A small anchor is needed, 1,200 a year, that holds a robot's leg guard square to the front edge of an upright plate. The plate is 1.6 mm thick. From its front edge it has a web 3.5 mm deep, then an opening 5.3 mm high and 5.7 mm deep. The anchor can enter this opening only from below or above, through a gap 3.5 mm wide at the rear end of its underside or top, and then moves 2.2 mm forward behind a lip. Two M2 × 8 screws, 7 mm apart and one on each side of the plate, come through the 1.6 mm guard, which lies against the plate's front edge. They must pull the guard tight without showing behind. Loads are light knocks, and the guard is removed now and then.

The anchor must straddle the web and be pulled against it. It is a block 13 mm wide, 5 mm high and 6.4 mm deep, with a slot 1.9 mm wide and 3.2 mm deep in its front.

The slot is 0.3 mm shallower than the web. The block therefore never touches the guard, and the screws squeeze the web between slot floor and guard. Behind the slot 3.2 mm of solid remains, which passes the 3.5 mm gap.

Two M2 threads run right through. After the guard and the 0.3 mm gap, a screw has 6.1 mm left, all of it in thread, and ends inside the block. At least 1.5 mm of wall surrounds each hole.

I mill it from black acetal, which cuts cleanly and holds a long M2 thread well enough for knocks. At 1,200 a year a mould isn't worth its cost for so plain a block.

CAD program (build123d, mm):

```python
"""Corner block. Straddles the front web of the upright plate and takes the guard's two screws, which look like eyes.
y is up; z = 0 is the block's front face, 0.3 behind the guard and the plate's front edge."""

from build123d import *

T = 1.6                     # FR4, all plates
PLAY = 0.3                  # in slots and windows: the sheet strays by 0.16, a routed edge by 0.1
SLOT = T + PLAY
M2 = 2.0
EYE_PITCH = 7.0
BLOCK_L, BLOCK_H, BLOCK_D, BLOCK_WEB = 13.0, 5.0, 6.4, 3.2      # width, height and depth of the block, depth of its slot

with BuildPart() as part:
    Box(BLOCK_L, BLOCK_H, BLOCK_D, align=(Align.CENTER, Align.CENTER, Align.MAX))
    Box(SLOT, BLOCK_H, BLOCK_WEB, align=(Align.CENTER, Align.CENTER, Align.MAX), mode=Mode.SUBTRACT)
    with GridLocations(EYE_PITCH, 0, 2, 1):
        Hole(M2 / 2)

result = part.part
```
